Two film hinges in a tiny camera drive have their axes 0.8 mm apart, and a rigid link must keep the film flat between them. The film is 1.6 mm tall. The first hinge needs 0.5 mm of bare film on the link's side of its axis, the second 0.1 mm. The first hinge's two necks are centred 0.675 mm above and below mid-height, the second's 0.5 mm. A push or pull of up to 0.045 N passes through, shared by the upper and lower halves. The blade's fork, bonded to the same face of the film, is 0.3 mm thick. Ten links a year are wanted, for use in dry air.

The hinges leave 0.8 − 0.5 − 0.1 = 0.2 mm for the link, so it is a strip 0.2 mm wide over the film's full 1.6 mm height.

It also has to pass the force from the outer pair of necks to the inner pair. Each half carries 0.0225 N over a step of 0.175 mm, or 0.0039 N mm. At 0.3 mm thick the section modulus is 0.3 × 0.2²/6 = 0.002 mm³, so the stress is 2 MPa. Phenolic laminate bears that easily and bonds well to the film.

The thickness equals the fork's, so both come from one sheet. The laser cuts the link's long edges before bonding and frees its ends afterwards. A strip this small is thus never handled loose, and its place between the hinges is exact.

CAD program (FreeCAD, mm):

```python
"""Coupler, lying flat. The first hinge's axis is at x = PAN_Y, the second's 0.8 further along +x.
y = 0 is the film's mid-height, and the face at z = 0 is bonded to the film."""

import FreeCAD as App
import Part
from FreeCAD import Vector

PAN_Y = -2.2
LINK_H = 1.6
HINGE_GAP = 1.0
COUPLER_L, COUPLER_T = 0.2, 0.3  # the thickness is that of the blade's fork, from the same sheet
LEAF_Y = PAN_Y + HINGE_GAP / 2


def link_strip(near_y, width, thickness):
    """A strip over the film's full height; near_y is the x of its edge toward the first hinge."""
    return Part.makeBox(width, LINK_H, thickness, Vector(near_y, -LINK_H / 2, 0))


coupler = link_strip(LEAF_Y, COUPLER_L, COUPLER_T)

result = coupler
Part.show(result)
```
